Behind a spray helicopter's mast, a floor carries the flight electronics and closes their cowl from below against rinse water. Positions are in mm from the centreline and behind the mast. The floor rests on the frame's top edges, whose outer faces are 74 apart. The cowl covers 82 to 282 behind the mast and seals on foam tape 3 mm wide round the floor's rim. Its four M3 screws pass through at 29 either side, 150 and 262 back, into clamps below. A circuit board centred 238 back stands on four press-in pillars that need 4.2 mm holes, spaced 35 across and 55 along. The autopilot and a small battery, about 0.2 kg, are stuck down ahead of it. The order is 150 a year.

Sealing decides this part. Leads could have come up through it, but every opening would need its own seal, so the floor stays closed apart from screw and pillar holes.

It is a flat rectangle of 6061 sheet, 74 × 200 mm, laser-cut and left unbent. The width matches the frame's outer faces, so the long edges have metal under them where the foam is squeezed. The 2 mm thickness gives the press-in pillars something to grip and makes a level seat for the foam; the 0.2 kg of electronics is no real load.

Four 3.4 mm holes let the cowl's screws pass into the clamps, so one set of screws holds both cowl and floor. Corners are rounded to 2 mm.

The model, in FreeCAD:

```python
"""Shelf."""

import FreeCAD as App
import Part
from FreeCAD import Vector

BOTH = (-1, 1)  # port, starboard
CLEAR = {3: 3.4, 4: 4.5, 5: 5.5}
SHEET = 2
FRAME_W = 70
PLATE_X = FRAME_W / 2 + SHEET
CLAMPS_Y = (-150, -262)
COWL_FRONT = -82
COWL_REAR = -282
COWL_SCREW_X = 29
BOARD_Y = -238
BOARD_HOLES = (35, 55)
COWL_SCREWS = [(side * COWL_SCREW_X, y) for y in CLAMPS_Y for side in BOTH]
BOARD_PATTERN = [(i * BOARD_HOLES[0] / 2, j * BOARD_HOLES[1] / 2) for i in BOTH for j in BOTH]

plate = Part.makeBox(2 * PLATE_X, COWL_FRONT - COWL_REAR, SHEET, Vector(-PLATE_X, COWL_REAR, 0))
corners = [e for e in plate.Edges if e.BoundBox.ZLength > SHEET / 2]
plate = plate.makeFillet(2, corners)

holes = [Part.makeCylinder(CLEAR[3] / 2, SHEET + 2, Vector(x, y, -1)) for x, y in COWL_SCREWS]
holes += [
    Part.makeCylinder(4.2 / 2, SHEET + 2, Vector(x, BOARD_Y + y, -1)) for x, y in BOARD_PATTERN
]  # clinch standoffs

result = plate.cut(holes)
Part.show(result)
```
